This bar is the front or rear member of a bench cabinet's bottom frame.

- Ends: it sits between two 20 mm corner cubes whose faces are 270 mm apart. From each cube a 13.6 mm square peg, 20 mm long, with ribs to 14.7 mm, presses into the bar.
- Above it stands a panel of 1.5 mm sheet, 269 mm wide. The panel's face lies 1.5 mm behind the frame's outer face, and its folded ends reach 9 mm inward from there. The bar must hold its lower edge both ways.
- The upright posts at both ends have 10 mm wide, 1.5 mm thick fins, flush with the outer face, and 8 mm wide, 1.2 mm thick lips 11 mm behind that face. Both are cut at 45° at the bottom.
- Below, a service plate is held by M3 screws 90 mm each side of the bar's middle and 11 mm from the outer face. It is opened for repairs.
- The cabinet runs on 230 V mains and the corner cubes are plastic, so the bar takes its earth from the service plate, through the plate's screws. Their heads lie on bare metal.
- Dry indoor use; 1,200 a year.

The panel edge needs a groove and the pegs need a bore, all along one straight piece, so this is an extrusion in 6063-T6, sawn to 270 mm and anodised.

The body is a 20 mm square tube with 3 mm walls. That gives the 14 mm bore in which the pegs' ribs bite by 0.7 mm, and one full diameter of thread for the M3 screws, so no nuts are needed inside a closed tube. A fin 10 mm high and 1.5 mm thick stands flush with the outer face and hides the panel's edge. A lip 8 mm high and 1.2 mm thick stands behind it. The groove between them is 9.5 mm wide and takes the panel's 9 mm folds with 0.5 mm to spare. Because of its mitre, the lip stops only the lowest 1.5 mm of each fold; the posts' lips stop the rest.

Fin and lip are mitred at 45° at both ends to meet the posts' fins and lips without overlapping. The two tapped holes are drilled in a jig through the lower wall only, 180 mm apart. They are drilled and tapped after anodising, because the oxide insulates and the bar is earthed through these threads.

The part in FreeCAD (millimetres):

```python
"""Bottom cross bar, lying on its outer face: x runs from its middle, y up from its underside, z inward from the outer face."""

import FreeCAD as App
import Part
from FreeCAD import Vector

WIDTH = 310
TUBE, WALL = 20, 3  # the wall takes one diameter of M3 thread
FIN, FIN_T = 10, 1.5
GROOVE, LIP, LIP_T = 9.5, 8, 1.2  # panel groove behind the fin
CLEAR_W = WIDTH - 2 * TUBE
PLATE_SCREW_IN = 11
PLATE_SCREWS = 180
Y = Vector(0, 1, 0)
SIDES = (-1, 1)
PLATE_TAPS = [Vector(s * PLATE_SCREWS / 2, 0, PLATE_SCREW_IN) for s in SIDES]


def bar_section(x):
    """Outline without the bore; the groove lies between a fin, flush with the outer face, and a shorter lip."""
    lip_z = FIN_T + GROOVE
    outline = [
        (0, 0),
        (TUBE + FIN, 0),
        (TUBE + FIN, FIN_T),
        (TUBE, FIN_T),
        (TUBE, lip_z),
        (TUBE + LIP, lip_z),
        (TUBE + LIP, lip_z + LIP_T),
        (TUBE, lip_z + LIP_T),
        (TUBE, TUBE),
        (0, TUBE),
        (0, 0),
    ]
    return Part.Face(Part.makePolygon([Vector(x, y, z) for y, z in outline]))


def make_bar(length):
    bar = bar_section(-length / 2).extrude(Vector(length, 0, 0))
    bore = TUBE - 2 * WALL
    cuts = [Part.makeBox(length, bore, bore, Vector(-length / 2, WALL, WALL))]
    for s in SIDES:  # the fins meet their neighbours in a mitre
        corners = [
            Vector(s * length / 2, TUBE, 0),
            Vector(s * length / 2, TUBE + FIN, 0),
            Vector(s * (length / 2 - FIN), TUBE + FIN, 0),
        ]
        mitre = Part.Face(Part.makePolygon(corners + corners[:1]))
        cuts.append(mitre.extrude(Vector(0, 0, TUBE)))
    for at in PLATE_TAPS:
        cuts.append(Part.makeCylinder(3 / 2, WALL, at, Y))
    for tool in cuts:
        bar = bar.cut(tool)
    return bar.removeSplitter()


result = make_bar(CLEAR_W)
Part.show(result)
```
